- Hangs a servo motor under a machine's bed, shaft upward, to turn four spindles through belts.
- Datums: motor axis and the bed's underside; y points rearward.
- Motor: 11.7 kg, flange 130 square and 14 thick, spigot 110 x 6, four M8 on a 145 mm circle. Its flange face is 73 below the bed.
- Four pillars, 25 in diameter and 61 long, stand under the bed at x ±120, y ±55. An M8 screw with a washer passes up through each into the bed.
- The motor's pulley begins 59 below the bed.
- Two belts lead to spindles at (±117.5, −168). At peak each pulls 840 N, together 2 x 840 x 168 / 205 = 1380 N forward, besides their pretension.
- Both belts are tensioned alike by moving the motor; each needs about 4 mm of centre distance either way.
- Enclosed cabinet, indoors; 30 a year.

The plate holds the motor square to its belts and lets it slide to tension them. It is milled from S235, 270 x 140 x 12, and blackened. The motor's face and its 110.04 bore are cut in one set-up, so the shaft stands upright and central.

The length of 270 reaches the pillars, which stand wide enough for the belts to pass between them.

The four slots are 9 wide and 19 long, for M8 screws, and run front to back. They give 5 mm either way. As the two belts leave at equal angles, each gains or loses 5 x 168 / 205 = 4.1 mm of centre distance, and one movement sets both.

The thickness of 12 fills the space between the motor's face and the pillars, and leaves 2 mm under the pulley. It also takes the motor's screws directly: an M8 x 25 through the 14 mm flange has 11 mm of thread.

The model, in CadQuery:

```python
"""Index motor plate. The origin lies on the motor's axis, in the lower face, which takes the motor's flange 73 below the bed; z points up."""

import cadquery as cq


def pair(half, middle=0):
    return (middle - half, middle + half)


CLEARANCE = {3: 3.4, 4: 4.5, 5: 5.5, 6: 6.6, 8: 9, 10: 11, 12: 13.5}
RUN = 0.04
INDEX_PLATE_T = 12
INDEX_PILLARS = (pair(120), pair(55))
SERVO_130 = (130, 145, 8, 110, 6, 22, 55, 14, 215)


piece = (
    cq.Workplane("XY")
    .box(270, 140, INDEX_PLATE_T, centered=(True, True, False))
    .edges("|Z")
    .fillet(8)
    .faces(">Z")
    .workplane(origin=(0, 0, 0))
    .tag("top")
    .hole(SERVO_130[3] + RUN)
    .workplaneFromTagged("top")
    .polarArray(SERVO_130[1] / 2, 45, 360, 4)
    .hole(8)
    .workplaneFromTagged("top")
    .pushPoints([(x, y) for x in INDEX_PILLARS[0] for y in INDEX_PILLARS[1]])
    .slot2D(19, CLEARANCE[8], 90)
    .cutThruAll()
)

result = piece
```
